This is the housing of a pneumatic valve actuator: two pistons slide apart in it and turn an upright pinion. Datum: centre of the valve face, x along the pistons, z up.

- Valve: four M16 on a 140 mm circle at 45 degrees; spigot 100 mm, 4 high.
- Pistons: 200 mm bore, axis z = 123; rims reach x = ±174. Air to 8 bar between them.
- Pinion, inserted from below: 90 mm lower seat; upper bush 55 mm, z = 224 to 239, loaded with up to 37 kN; O-ring 49 x 3 at z = 243.
- Stop screws: M16 at x = ±36, z = 201, on the +y side, up to 43 kN on one.
- Stop cam, on the pinion under the top wall: hub 80 mm; its 66 mm thrust washer bears on the body at z = 223.5.
- Port block, -y side: air at x = ±12, z = 196; M5 at x = ±28, z = 206. Left port feeds the centre, right port both ends.
- End caps: four M12 each, 236 mm circle, 40.5 and 148 degrees either side of the top; ribs, 199.8 mm across, enter the bore by 4 mm.
- Accessories: M5 on 130 x 30 mm, z = 245.
- -20 to +80 C; 2,000 a year.

The bore, flats and air passages all run along x, so I extrude 6063-T6 with them in one profile, and saw it to 360 mm. That covers the pistons' travel with 6 mm to spare at each end, of which the caps' ribs take 4. The bore is then finished and honed.

The barrel wall is 9.5 mm: 0.8 x 100 / 9.5 = 8.4 MPa at 8 bar. The top wall is 21.5 mm thick at the pinion, which gives the upper bush its full 15 mm. A 51 mm ledge stops the bush and separates it from the O-ring above.

The stop screws get 30 mm of thread. At 43 kN the thread shear is about 43,000 / (0.5 x π x 16 x 30) = 57 MPa.

The left port is drilled straight into the bore. The right one rises at 32.5 degrees to a 7 mm passage that runs to both ends. A second passage keeps the profile symmetric and is plugged. Each bore mouth opens at 30 degrees to 202.3 mm, so that the piston's O-ring enters without being cut.

CAD program (FreeCAD, mm):

```python
"""Body."""

import FreeCAD as App
import Part
from FreeCAD import Vector
from math import cos, hypot, radians, sin, sqrt, tan

BODY_L, BODY_H, AXIS_Z = 360, 245, 123
BARREL_R = 109.5
BORE_D, BORE_LEAD = 200, 2  # honed, with a 30 degree lead-in
TOP_HALF, SIDE_HALF, FOOT_HALF = 40, 94, 77  # half widths of the top flat, the side flats and the foot
SHOULDER_Z, SHOULDER_R = 224.5, 170  # where the shoulder meets the side flat, and its curve
SHOULDER_EDGE_R, PROFILE_R = 4, 2
PASSAGE_Y, PASSAGE_Z, PASSAGE_D = 58, 219, 7  # two lengthwise air passages, the spare one plugged
BOLT_CIRCLE, BOLT_ANGLES = 236, (40.5, 148)  # cap bolts, in degrees from the top
BOLT_D = 12
BOLT_THREAD = 30
BOLT_DRILL = 36
LOWER_SEAT_D, UPPER_SEAT_D, SEAT_LEAD = 90, 55, 1  # pinion seats
LEDGE_D, MOUTH_LEAD = 51, 0.5  # a ledge parts the upper bush from the O-ring over it
SPOT_D, SPOT_Z = 82, 223.5  # spot face under the top wall
PITCH = {5: 0.8, 6: 1, 12: 1.75, 13.7: 1.411, 16: 2}  # threads by major diameter; 13.7 is 1/4-18 NPT
VALVE_CIRCLE, VALVE_BOLT_D, VALVE_THREAD, VALVE_DRILL = 140, 16, 25, 28.2
CENTRING_D, CENTRING_DEPTH = 100, 4.5  # H8, for a spigot up to 4 high
TOP_HOLES, M5_THREAD, M5_DRILL = (130, 30), 8, 10.5
BLOCK_Z = 196
PORT_SPACING = 24
BLOCK_SCREW_X = 28
BLOCK_SCREW_RISE = 10
BLOCK_SCREW_THREAD, BLOCK_SCREW_DRILL = 11, 13
DRIVE_HOLE_D, VENT_HOLE_D, VENT_ANGLE, VENT_SPOT_D, VENT_SPOT = 8, 6, 32.5, 8, 3  # the left port runs straight in, the right one rises to its passage
VENT_L = (SIDE_HALF - PASSAGE_Y) / cos(radians(VENT_ANGLE))
UPPER_BUSH_Z = 224
UPPER_BUSH_L = 15
UPPER_RING_ROOM = 4
RING_LEAD, RING_LEAD_ANGLE = 1, 30
STOP_X, STOP_Z, STOP_D, STOP_L, STOP_HEAD_Y = 36, 201, 16, 90, 124
STOP_RECESS_D = 21.5
STOP_RECESS = 2
STOP_FACE = STOP_HEAD_Y - STOP_L  # from the pinion's axis to the screws' tips
PLUG_HEAD_D = 10
PLUG_HEAD_H = 2
BORE_R = BORE_D / 2
BOLTS = [(s * BOLT_CIRCLE / 2 * sin(radians(a)), BOLT_CIRCLE / 2 * cos(radians(a))) for a in BOLT_ANGLES for s in (1, -1)]
VALVE_HOLES = [(VALVE_CIRCLE / 2 * cos(radians(a)), VALVE_CIRCLE / 2 * sin(radians(a))) for a in (45, 135, 225, 315)]
ACCESSORY_HOLES = [(i * TOP_HOLES[0] / 2, j * TOP_HOLES[1] / 2) for i, j in ((-1, -1), (1, -1), (1, 1), (-1, 1))]
PORTS = [(s * PORT_SPACING / 2, 0) for s in (-1, 1)]
BLOCK_SCREWS = [(s * BLOCK_SCREW_X, BLOCK_SCREW_RISE) for s in (-1, 1)]

X, Y, Z = Vector(1, 0, 0), Vector(0, 1, 0), Vector(0, 0, 1)


def slope(angle):
    return tan(radians(angle))


def half_section(points):
    """A half section (r, z) to revolve about z."""
    corners = [Vector(r, 0, z) for r, z in points]
    return Part.Face(Part.makePolygon(corners + corners[:1]))


def drilled(d, depth, at, into, flat=False):
    """The room of a drilled hole, from the point at along the unit vector into."""
    hole = Part.makeCylinder(d / 2, depth, at, into)
    if flat:
        return hole
    return hole.fuse(Part.makeCone(d / 2, 0, d / 2 / slope(59), at + into * depth, into))


def tapped(d, thread, depth, at, into):
    """The room of a blind tapped hole, from the point at along the unit vector into."""
    return drilled(tap_drill(d), depth, at, into).fuse(drilled(d, thread, at, into, flat=True))


def tap_drill(d):
    return round(d - PITCH[d] - 0.01, 1)


def housing_outline():
    """Top, shoulders, side flats and foot, at the left end; the barrel covers the waist between them."""
    def point(y, z):
        return Vector(-BODY_L / 2, y, z)

    chord = point(SIDE_HALF, SHOULDER_Z) - point(TOP_HALF, BODY_H)
    sagitta = SHOULDER_R - sqrt(SHOULDER_R ** 2 - (chord.Length / 2) ** 2)
    middle = point(TOP_HALF, BODY_H) + chord * 0.5 + Vector(0, -chord.z, chord.y).normalize() * sagitta
    right = [(SIDE_HALF, SHOULDER_Z), (SIDE_HALF, AXIS_Z), (FOOT_HALF, AXIS_Z - BORE_R / 2), (FOOT_HALF, 0)]
    left = [(-y, z) for y, z in reversed(right)]
    edges = [
        Part.LineSegment(point(-TOP_HALF, BODY_H), point(TOP_HALF, BODY_H)).toShape(),
        Part.Arc(point(TOP_HALF, BODY_H), middle, point(SIDE_HALF, SHOULDER_Z)).toShape(),
    ]
    edges += Part.makePolygon([point(y, z) for y, z in right + left]).Edges
    edges.append(Part.Arc(point(-SIDE_HALF, SHOULDER_Z), point(-middle.y, middle.z), point(-TOP_HALF, BODY_H)).toShape())
    return Part.Face(Part.Wire(edges))


def lengthwise_edges(shape, wanted):
    """The edges that run the whole length, where wanted(y, z) holds."""
    return [e for e in shape.Edges if e.BoundBox.XLength > BODY_L - 1 and wanted(e.CenterOfMass.y, e.CenterOfMass.z)]


def extrusion():
    """The outside of the extrusion."""
    barrel = Part.makeCylinder(BARREL_R, BODY_L, Vector(-BODY_L / 2, 0, AXIS_Z), X)
    shape = housing_outline().extrude(X * BODY_L).fuse(barrel).removeSplitter()
    shape = shape.makeFillet(SHOULDER_EDGE_R, lengthwise_edges(shape, lambda y, z: abs(z - SHOULDER_Z) < 0.01))
    return shape.makeFillet(PROFILE_R, lengthwise_edges(
        shape, lambda y, z: abs(z) < 0.01 or abs(hypot(y, z - AXIS_Z) - BARREL_R) < 0.01))


body = extrusion()
body = body.cut(Part.makeCylinder(BORE_R, BODY_L, Vector(-BODY_L / 2, 0, AXIS_Z), X))
for s in (1, -1):
    body = body.cut(Part.makeCylinder(PASSAGE_D / 2, BODY_L, Vector(-BODY_L / 2, s * PASSAGE_Y, PASSAGE_Z), X))

# both ends: lead-in for the piston's O-ring, cap bolts, seat of the plug's head
for side in (1, -1):
    end, into = side * BODY_L / 2, X * -side
    body = body.cut(Part.makeCone(BORE_R + BORE_LEAD * slope(30), BORE_R, BORE_LEAD, Vector(end, 0, AXIS_Z), into))
    for y, z in BOLTS:
        body = body.cut(tapped(BOLT_D, BOLT_THREAD, BOLT_DRILL, Vector(end, y, AXIS_Z + z), into))
    body = body.cut(drilled(PLUG_HEAD_D, PLUG_HEAD_H, Vector(end, PASSAGE_Y, PASSAGE_Z), into, flat=True))

# centring recess, both pinion seats and the spot face between them
recess, lower, upper = CENTRING_D / 2, LOWER_SEAT_D / 2, UPPER_SEAT_D / 2
under_ledge, over_ledge = UPPER_BUSH_Z + UPPER_BUSH_L, BODY_H - UPPER_RING_ROOM
body = body.cut(half_section([
    (0, 0), (recess + MOUTH_LEAD, 0), (recess, MOUTH_LEAD), (recess, CENTRING_DEPTH), (lower + SEAT_LEAD, CENTRING_DEPTH),
    (lower, CENTRING_DEPTH + SEAT_LEAD), (lower, AXIS_Z), (SPOT_D / 2, AXIS_Z), (SPOT_D / 2, SPOT_Z),
    (upper + SEAT_LEAD, SPOT_Z), (upper, SPOT_Z + SEAT_LEAD), (upper, under_ledge), (LEDGE_D / 2, under_ledge), (LEDGE_D / 2, over_ledge),
    (upper, over_ledge), (upper, BODY_H - RING_LEAD), (upper + RING_LEAD * slope(RING_LEAD_ANGLE), BODY_H), (0, BODY_H),
]).revolve(Vector(0, 0, 0), Z, 360))

for x, y in VALVE_HOLES:
    body = body.cut(tapped(VALVE_BOLT_D, VALVE_THREAD, VALVE_DRILL, Vector(x, y, 0), Z))
for x, y in ACCESSORY_HOLES:
    body = body.cut(tapped(5, M5_THREAD, M5_DRILL, Vector(x, y, BODY_H), Z * -1))
for x in (-STOP_X, STOP_X):
    at = Vector(x, SIDE_HALF, STOP_Z)
    body = body.cut(drilled(STOP_D, SIDE_HALF - STOP_FACE, at, Y * -1))
    body = body.cut(drilled(STOP_RECESS_D, STOP_RECESS, at, Y * -1, flat=True))
for x, rise in BLOCK_SCREWS:
    body = body.cut(tapped(5, BLOCK_SCREW_THREAD, BLOCK_SCREW_DRILL, Vector(x, -SIDE_HALF, BLOCK_Z + rise), Y))

# left port, into the centre chamber
body = body.cut(drilled(DRIVE_HOLE_D, SIDE_HALF / 2, Vector(PORTS[0][0], -SIDE_HALF, BLOCK_Z), Y))

# right port, into the passage
into = Vector(0, cos(radians(VENT_ANGLE)), sin(radians(VENT_ANGLE)))
at = Vector(PORTS[1][0], -PASSAGE_Y, PASSAGE_Z) - into * (VENT_L + VENT_HOLE_D)
body = body.cut(drilled(VENT_HOLE_D, VENT_L + VENT_HOLE_D, at, into))
body = body.cut(drilled(VENT_SPOT_D, VENT_SPOT + VENT_HOLE_D, at, into, flat=True))

result = body.removeSplitter()
Part.show(result)
```
